- The swinging knuckle of a robot wrist. It joins the bend drive to the tool drive and houses a pair of mitre gears in grease.
- Datum: wrist centre; y left along the bend axis, x forward along the tool axis.
- Left: reducer output, 54 across, face at y = 30, with a 16 mm spigot 6 long and eight M6 threads on a 32 circle. An O-ring of 45 x 1.5 lies in its face, round the screws. Its fixed case, 72 across, ends at y = 35.
- Right: bearing stub with a 46 spigot, seated at y = -34; four M4 on 57.
- Front: tool drive, seated at x = 68, 74 spigot 6 long, twelve M3 on 92.5. Its 46 mm snout reaches back to x = 27.
- Dowels: one of 3 mm clocks each joint. Left, on a 40 circle toward -x; right, on 57 toward -x, pressed into the stub; front, on 92.5, 7.5° to the right of the top.
- Fork bosses: faces at y = ±36 out to radius 48.5, sloping out to y = ±52 at radius 60.
- Gears: 20 teeth, module 1.25, meeting at the centre.
- Load: 96 N·m peak about y. IP65; the grease must be renewable.
- 600 a year.

Three drives meet in a hollow that has to hold grease, so the body is a cored sand casting. It swings at the arm's far end, hence aluminium: A356, aged to T6.

A barrel 96 across and 68 wide fits between the fork's bosses with 2 mm on each side. On the left the reducer's case comes closer, to 1 mm. From the barrel a neck grows to a 100 mm front flange, cut back where it passes the bosses.

The left side ends in a web 7 mm thick that the reducer's screws clamp. Their heads are inside the gear room and must go in from the right. On a 32 circle with 12 mm washers they need 44 mm, and the stub's 46 bore lets them through. The stub then closes that bore.

The core for the tool drive's snout is 49 across and starts at x = 10. At its full width it would leave a groove up to 1.5 mm deep under the two front screws, whose washers would bear on only about 40% of their face. Within 22 mm of the bend axis it therefore stops at y = 21 on the left, level with the gear room's floor. All eight seats clean up at y = 23, and the snout keeps its room. The 45 mm seat is milled 0.5 mm past the core's edge, so that a core in its true place leaves no thin fin to break off into the gears. A sand core can sit 1 mm off, so the seat's front edge is also deburred.

Front and right pilots each have a step for an O-ring, with the screws outside it. The tapped holes there are blind, so they don't leak. The two side pilots are finished in line in one setting. A threaded plug hole on top, M12 x 1.5, refills the grease.

The part in FreeCAD (millimetres):

```python
"""Wrist body."""

import math
import FreeCAD as App
import Part
from FreeCAD import Vector

STOCK, LEAD_IN = 3, 0.5
CORD, SQUEEZED, GROOVE_WIDTH = 1.5, 0.8, 1.4  # the thin O-rings' cord; any O-ring's groove, in cords
PITCH, FINE_PITCH = {3: 0.5, 4: 0.7, 5: 0.8, 6: 1, 8: 1.25, 10: 1.5, 12: 1.75}, 1.5  # plugs, glands and air fittings have the fine one
TAP_DRILL = {3: 2.5, 4: 3.3, 5: 4.2, 6: 5, 8: 6.8, 10: 8.5, 12: 10.2}
CLEAR = {3: 3.4, 4: 4.5, 5: 5.5, 6: 6.6, 8: 9, 10: 11, 12: 13.5, 16: 18}
POINT = 1 / math.tan(math.radians(59))  # a 118 degree drill point's length over its radius
WAYS = {"+X": ((1, 0, 0), (0, 1, 0)), "-X": ((-1, 0, 0), (0, -1, 0)), "+Y": ((0, 1, 0), (-1, 0, 0)),
        "-Y": ((0, -1, 0), (1, 0, 0)), "+Z": ((0, 0, 1), (1, 0, 0)), "-Z": ((0, 0, -1), (1, 0, 0))}
CENTRE = [(0, 0)]


def facing(way, x=0, y=0, z=0):
    """The plane through a point that looks along +X, -Y and so on."""
    z_dir, x_dir = Vector(*WAYS[way][0]), Vector(*WAYS[way][1])
    return App.Placement(Vector(x, y, z), App.Rotation(x_dir, z_dir.cross(x_dir), z_dir, "ZXY"))


def shifted(face, x=0, y=0, z=0, angle=0):
    """A plane moved within its own frame, and turned about its normal."""
    return face * App.Placement(Vector(x, y, z), App.Rotation(Vector(0, 0, 1), angle))


def polar(r, angle):
    return r * math.cos(math.radians(angle)), r * math.sin(math.radians(angle))


def circle_of(count, diameter, start=0):
    return tuple(polar(diameter / 2, start + 360 * k / count) for k in range(count))


def outline(*corners):
    """A polygon of (radius, height) in the XZ plane; a third number rounds that corner."""
    points = [Vector(c[0], 0, c[1]) for c in corners]
    ends, edges = [], []
    for i, corner in enumerate(corners):
        p = points[i]
        if len(corner) > 2 and corner[2]:
            r = corner[2]
            u = (points[i - 1] - p).normalize()
            v = (points[(i + 1) % len(points)] - p).normalize()
            half = u.getAngle(v) / 2
            start, end = p + u * (r / math.tan(half)), p + v * (r / math.tan(half))
            middle = p + (u + v).normalize() * (r / math.sin(half) - r)
            ends.append((start, end, Part.Arc(start, middle, end).toShape()))
        else:
            ends.append((p, p, None))
    for i, (start, end, arc) in enumerate(ends):
        if arc:
            edges.append(arc)
        edges.append(Part.LineSegment(end, ends[(i + 1) % len(ends)][0]).toShape())
    return Part.Face(Part.Wire(edges))


def spun(profile, on):
    """A solid of revolution about a plane's normal, from corners (radius, height)."""
    solid = outline(*profile).revolve(Vector(0, 0, 0), Vector(0, 0, 1), 360)
    solid.Placement = on
    return solid


def drill(face, points, d, depth, thread=0, sink=(), fine=False):
    """Drilled or reamed holes that enter a face; tapped if thread gives a depth. sink: a counterbore above the face (d, height)."""
    core = (d - FINE_PITCH if fine else TAP_DRILL[d] if thread else d) / 2
    if sink:
        profile = [(0, sink[1]), (sink[0] / 2, sink[1]), (sink[0] / 2, 0), (d / 2, 0)]
    else:
        profile = [(0, 0), (d / 2, 0)]
    if thread:
        profile += [(d / 2, -thread), (core, -thread)]
    profile += [(core, -depth), (0, -depth - POINT * core)]
    return [spun(profile, shifted(face, x, y)) for x, y in points]


def tapped(face, points, size, thread, sink=(), run_out=3):
    """A run-out of two pitches takes a bottoming tap; it keeps a hole blind in a wall that seals."""
    return drill(face, points, size, thread + run_out * PITCH[size], thread, sink)


def port(face, size, thread, depth, sink=()):
    """The fine thread of a plug, a gland or an air fitting."""
    return drill(face, CENTRE, size, depth, thread, sink, fine=True)


def bore(face, d, depth, lead=0):
    """A round seat sunk into a face, with a lead-in chamfer."""
    mouth = [(d / 2 + lead, 0), (d / 2, -lead)] if lead else [(d / 2, 0)]
    return spun([(0, 0), *mouth, (d / 2, -depth), (0, -depth)], face)


def sealed_pilot(face, d, depth, cord=CORD):
    """The step of a thin O-ring, and the pilot bore behind it."""
    step = SQUEEZED * cord
    return [bore(face, d + 2 * GROOVE_WIDTH * cord, step), bore(shifted(face, z=-step), d, depth, LEAD_IN)]


def skim(face, d, height=2 * STOCK):
    """Takes the stock off a face, within a circle."""
    tool = Part.makeCylinder(d / 2, height)
    tool.Placement = face
    return tool


PLUG_SIZE = 12
PLUG_LENGTH = 10.5
PLUG_SEAT = 20


def plug_hole(face, height=3):
    return port(face, PLUG_SIZE, PLUG_LENGTH + 2.5, PLUG_LENGTH + 7, (PLUG_SEAT, height))


CHEEK_Y = 52
CHEEK_BOSS_Y = 36
CHEEK_FLANK = [(48.5, CHEEK_BOSS_Y), (54, 46), (60, CHEEK_Y)]  # of the bosses inside the fork: radius and y
J5_OUT_Y = 30
J5_OUT_D = 54
J5_OUT_SPIGOT_D = 16
J5_OUT_POINTS = circle_of(8, 32, 22.5)
WRIST_R = 48
WRIST_HALF = 34
WRIST_FRONT = 68
NOSE_FLANGE_D = 100
NOSE_CIRCLE = 92.5
NOSE_START = 15
NOSE_PILOT = 74
NOSE_POINTS = circle_of(12, NOSE_CIRCLE, NOSE_START)
SNOUT_D = 46
STUB_CIRCLE = 57
STUB_POINTS = circle_of(4, STUB_CIRCLE, 45)
WRIST_FACE, WRIST_WEB = facing("+X", WRIST_FRONT), facing("-Y", y=J5_OUT_Y - 7)
WRIST_SIDES = [facing("-Y", y=-WRIST_HALF), facing("+Y", y=WRIST_HALF)]
WRIST_FRONT_SEATS = sealed_pilot(WRIST_FACE, NOSE_PILOT, 6)
WRIST_STUB_SEATS = sealed_pilot(WRIST_SIDES[0], SNOUT_D, 18)
WRIST_FLOOR, WRIST_WEB_SEAT_D = J5_OUT_Y - 9, SNOUT_D - 1
WRIST_WEB_SEAT = bore(facing("-Y", y=WRIST_FLOOR), WRIST_WEB_SEAT_D, 2)
WRIST_J5_SEAT = bore(WRIST_SIDES[1], J5_OUT_D + 2, WRIST_HALF - J5_OUT_Y)
J5_PILOT_HOLE = drill(WRIST_WEB, CENTRE, J5_OUT_SPIGOT_D, 9)
J5_PILOT_MOUTH = bore(facing("+Y", y=J5_OUT_Y), J5_OUT_SPIGOT_D, 1, LEAD_IN)
NOSE_HOLES = tapped(WRIST_FACE, NOSE_POINTS, 3, 7.5, run_out=2)
STUB_HOLES = tapped(WRIST_SIDES[0], STUB_POINTS, 4, 11.2, run_out=2)
J5_OUT_HOLES = drill(WRIST_WEB, J5_OUT_POINTS, CLEAR[6], 8)
WRIST_PLUG = plug_hole(shifted(facing("+Z", z=WRIST_R - 2), angle=45))  # refills the mitre gears' room


def zero_hole(face, depth=8, d=4):
    """Each joint has one on either side; a two-pin gauge enters both only at the axis' zero. It begins 2 above a cast face."""
    return drill(shifted(face, z=2), CENTRE, d, depth + 2)


WRIST_ZERO = zero_hole(facing("+Z", 0, -25, WRIST_R))
DOWEL_LENGTH, DOWEL_FIT = {3: 8, 4: 8, 6: 12, 8: 16}, 0.02


def tight_dowel(face, circle, angle, d, proud=0):
    """The hole of a diamond pin, pressed into the piece behind its face."""
    proud = proud or DOWEL_LENGTH[d] / 2
    return drill(face, [polar(circle / 2, angle)], d - DOWEL_FIT, DOWEL_LENGTH[d] - proud + 1)


def sliding_dowel(face, circle, angle, d, proud=0):
    """The hole in which the head of the other piece's pin stands in a sliding fit."""
    proud = proud or DOWEL_LENGTH[d] / 2
    return drill(face, [polar(circle / 2, angle)], d + DOWEL_FIT, proud + 1)


J5_OUT_DOWEL_HOLE = tight_dowel(facing("+Y", y=J5_OUT_Y), 40, 0, 3)
NOSE_DOWEL_HOLE = tight_dowel(WRIST_FACE, NOSE_CIRCLE, 97.5, 3, 3)
STUB_DOWEL_HOLE = sliding_dowel(WRIST_SIDES[0], STUB_CIRCLE, 180, 3)


def wrist_blank():
    side = WRIST_HALF + 2
    barrel = spun([(0, -side), (WRIST_R - 1.2, -side, 5), (WRIST_R, 0), (WRIST_R - 1.2, side, 5), (0, side)], facing("+Y"))
    nose = spun([(0, 5), (41, 5), (43.5, 47, 20), (49.5, 56, 6), (NOSE_FLANGE_D / 2, WRIST_FRONT + 4), (0, WRIST_FRONT + 4)],
                facing("+X"))
    blank = barrel.fuse(nose)
    for way in ("-Y", "+Y"):
        blank = blank.cut(spun([(0, side), *[(r + 3, y) for r, y in CHEEK_FLANK], (0, CHEEK_Y)], facing(way)))
    return blank


def wrist_core():
    """The room for the mitre gears and the nose's snout."""
    neck, snout, floor = SNOUT_D / 2 - 2.5, SNOUT_D / 2 + 1.5, WRIST_FLOOR
    washers = WRIST_WEB_SEAT_D / 2 - 0.5  # the radius that they need; the milled seat runs past it, against a fin
    core = spun([(0, 10), (snout, 10), (snout, 32), (29, 42), (29, 52), (NOSE_PILOT / 2 - STOCK, 58), (NOSE_PILOT / 2 - STOCK, 100), (0, 102)],
                facing("+X"))
    # The snout's room keeps off the reducer's screw seats; there the gears' room alone forms the floor
    core = core.cut(spun([(0, 0), (washers, 0), (washers, snout + 2), (0, snout + 2)], facing("+Y")))
    gears = spun([(0, -65), (neck - 1, -65), (neck, -WRIST_HALF - 2), (neck, -16), (38, -16, 8), (38, floor, 8), (0, floor)], facing("+Y"))
    return core.fuse(gears)


body = wrist_blank().cut(wrist_core())
tools = [skim(WRIST_FACE, 110)]
for side in WRIST_SIDES:
    tools.append(skim(side, 2 * WRIST_R + 6, 3))
tools += [*WRIST_FRONT_SEATS, *WRIST_STUB_SEATS, WRIST_WEB_SEAT, WRIST_J5_SEAT, J5_PILOT_MOUTH]
for holes in (NOSE_HOLES, STUB_HOLES, J5_PILOT_HOLE, J5_OUT_HOLES, J5_OUT_DOWEL_HOLE, STUB_DOWEL_HOLE, NOSE_DOWEL_HOLE, WRIST_PLUG, WRIST_ZERO):
    tools += holes
for tool in tools:
    body = body.cut(tool)

result = body.removeSplitter()
Part.show(result)
```
